Two people carry a 43.5 kg battery module, each by one folding handle on its lid. Please design the handle's frame. The datum is its pivot axis, 3.5 above the lid.

It turns in two saddles welded to the lid. Their tunnels are 7.3 high and wide and 16 long, centred 37.5 to each side of the middle. A snap-on plastic grip, 88 long and 20 wide, has a bore of 7.2 and needs a straight seat; its back stands 5 off the bore's axis.

Folded, everything must lie within 9 above the lid, because the next unit sits there. A raised bead on the lid begins 70 from the pivot. The handle swings through 172 degrees. It takes 213 N, and twice that in a jerk. The air may be damp. Four go into each product, 80,000 a year.

One bent rod does the whole job: 7 mm, to suit saddles and grip, in cold-drawn 304, which needs no coating that the saddles would rub off. The arms are 110 apart, and bends of 10.5 leave 89 straight for the 88 grip. The grip lies 52 from the pivot. That leaves about 42 for the fingers when it is raised, and folded it ends 8 short of the bead.

I turn the two ends inward, under the hand. Each saddle holds 107 N; at its inner edge the lever to the arm is 25.5, so the bending stress is 107 x 25.5 / 33.7 = 81 MPa, or 162 in a jerk. With the ends turned outward, the middle of the grip would see about twice as much, and the saddles would stand further apart. The ends stop 20 apart, well past the saddles.

The model, in FreeCAD:

```python
"""Carry handle. Its ends are turned inward along the y axis, under the hand, so that four times the module's weight bends it with 324 MPa. The grip points toward +x."""

import math

import FreeCAD as App
import Part
from FreeCAD import Vector

HANDLE_WIRE = 7
HANDLE_W = 110
HANDLE_REACH = 52
HANDLE_BEND = 10.5
HANDLE_GAP = 20


def bent_wire(points, d, radius):
    points = [Vector(*p) for p in points]
    edges = []
    start = points[0]
    for before, corner, after in zip(points, points[1:], points[2:]):
        u = (before - corner).normalize()
        v = (after - corner).normalize()
        angle = u.getAngle(v) / 2
        setback = radius / math.tan(angle)
        a = corner + u * setback
        b = corner + v * setback
        middle = corner + (u + v).normalize() * (radius / math.sin(angle) - radius)
        edges.append(Part.LineSegment(start, a).toShape())
        edges.append(Part.Arc(a, middle, b).toShape())
        start = b
    edges.append(Part.LineSegment(start, points[-1]).toShape())
    line = Part.Wire(edges)
    profile = Part.Wire([Part.makeCircle(d / 2, points[0], points[1] - points[0])])
    return line.makePipeShell([profile], True, False)


end, half = HANDLE_GAP / 2, HANDLE_W / 2

result = bent_wire([(0, -end), (0, -half), (HANDLE_REACH, -half), (HANDLE_REACH, half), (0, half), (0, end)], HANDLE_WIRE, HANDLE_BEND)
Part.show(result)
```
